The body of an oscillating knife unit holds a vertical steering tube and a horizontal crank drive. Datum: the steering axis at the body's underside. Two 20 x 32 x 7 bearings enter from below and are held by a plate on four M4 screws at ±18, ±18 mm. The tube's 23.5 mm collar turns above them, and over it a 20 mm spool moves up and down. The crank axis crosses at z = 41; its motor, 42 mm square with M3 screws at ±16.5, seats 34 mm ahead, and its 24 mm bearing lies 13 to 19 mm behind that face, clamped through a sleeve by the motor's 24 mm spigot. An M4 x 0.5 sensor looks at the collar from the front at z = 17. A slide bolts on 35 mm behind (M4 at x ±15, z 24 and 52), a foot guide at x = 24 (M4 at y ±21, z 16), a lid on top (M3 at x ±19.5). The crank shakes with 135 N at 300 Hz. 200 a year.

Everything here depends on two axes crossing truly, so I mill one block of 6061 instead of bolting plates together. It is 48 mm wide, 69 deep and 62 high; the top ends flush with the motor's flange.

A 29 mm chamber runs right through and clears collar and spool. From below it opens to 31.99 mm for 14 mm, a light press for both bearings, which stop against the 1.5 mm shoulder that remains. Beside them the walls are 8 mm.

From the front a 24 mm seat goes 19 mm deep and then narrows to 21 mm, so the crank's bearing has a shoulder as well. The same seat centres the motor, and the whole drive can draw out forwards.

Both seats have a lead-in chamfer. Threads for slide, plate, lid, motor and guide are tapped blind into the walls, the side holes in a jig.

The model, in FreeCAD:

```python
"""Knife housing. The origin lies on the steering axis, 78 mm below the housing's underside, so heights here are the brief's plus 78; the front faces -Y."""

import FreeCAD as App
import Part
from FreeCAD import Vector

RIGHT = Vector(1, 0, 0)
BACK = Vector(0, 1, 0)
FRONT = Vector(0, -1, 0)
UP = Vector(0, 0, 1)
DOWN = Vector(0, 0, -1)
PITCH = {2.5: 0.45, 3: 0.5, 4: 0.7, 5: 0.8, 6: 1, 8: 1.25, 10: 1.5, 16: 2}  # ISO 261 coarse
LEAD_IN = 0.5
N7 = -0.01
THICK = 2
SLIDE_Y = 35
CASE_HALF = 24
CASE_FRONT = -34
CASE_ZS = (78, 140)
CHAMBER_D = 29
CRANK_Z = 119
HOME_Z = 95
CRANK_BEARING = (12, 24, 6)
CRANK_BEARING_Z = 13
GUIDE_T = 18
GUIDE_ZS = (73, 101)


def pair(pitch, middle=0):
    return (middle - pitch / 2, middle + pitch / 2)


def grid(xs, ys, zs):
    many = lambda v: v if isinstance(v, (list, tuple)) else (v,)
    return [Vector(x, y, z) for x in many(xs) for y in many(ys) for z in many(zs)]


# Like screws: diameter, length, grip, the way their heads face, and the seats the heads bear at
CASE_SCREWS = (4, 16, 8, BACK, grid(pair(30), SLIDE_Y + 8, (102, 130)))
SERVO_PLATE_SCREWS = (4, 12, 3.5, DOWN, grid(pair(36), pair(36), CASE_ZS[0] - 3.5))
LID_SCREWS = (3, 8, THICK, UP, grid(pair(39), 0, CASE_ZS[1] + THICK))
KNIFE_MOTOR_SCREWS = (3, 10, 4, FRONT, grid(pair(33), CASE_FRONT - 4, pair(33, CRANK_Z)))
GUIDE_SCREWS = (4, 25, GUIDE_T, RIGHT, grid(CASE_HALF + GUIDE_T, pair(42), GUIDE_ZS[1] - 7))


def bore(shape, d, point, way, length):
    return shape.cut(Part.makeCylinder(d / 2, length, point, way))


def seat(shape, d, point, way, length):
    """A bore for a bearing or spigot, with a lead-in chamfer at its mouth."""
    shape = bore(shape, d, point, way, length)
    return shape.cut(Part.makeCone(d / 2 + LEAD_IN, d / 2, LEAD_IN, point, way))


def sink(shape, seats, way, d, start, end):
    """Cuts a bore under each seat, from start to end below it."""
    for point in seats:
        shape = bore(shape, d, point - way * start, way * -1, end - start)
    return shape


def tap(shape, *sets):
    """Tapped holes for these screws: blind, two pitches past the tip and drilled two more."""
    for d, length, grip, way, seats in sets:
        pitch = PITCH[d]
        shape = sink(shape, seats, way, d, grip - 0.01, length + 2 * pitch)
        shape = sink(shape, seats, way, d - pitch, grip, length + 4 * pitch)
    return shape


housing = Part.makeBox(2 * CASE_HALF, SLIDE_Y - CASE_FRONT, CASE_ZS[1] - CASE_ZS[0],
                       Vector(-CASE_HALF, CASE_FRONT, CASE_ZS[0]))
housing = housing.makeFillet(2, [e for e in housing.Edges if e.BoundBox.ZLength > 1])

underside = Vector(0, 0, CASE_ZS[0])
crank = Vector(0, CASE_FRONT, CRANK_Z)
housing = bore(housing, CHAMBER_D, underside, UP, CASE_ZS[1] - CASE_ZS[0])
housing = seat(housing, 32 + N7, underside, UP, 14)  # for two bearings 6804
housing = seat(housing, CRANK_BEARING[1], crank, BACK, CRANK_BEARING_Z + CRANK_BEARING[2])  # for bearing 6901, its sleeve and the motor's spigot
housing = bore(housing, 21, crank, BACK, -CASE_FRONT)
housing = bore(housing, 4, Vector(0, CASE_FRONT, HOME_Z), BACK, -CASE_FRONT)  # M4 x 0.5 for the home sensor
housing = tap(housing, CASE_SCREWS, SERVO_PLATE_SCREWS, LID_SCREWS, KNIFE_MOTOR_SCREWS, GUIDE_SCREWS)

result = housing.removeSplitter()
Part.show(result)
```
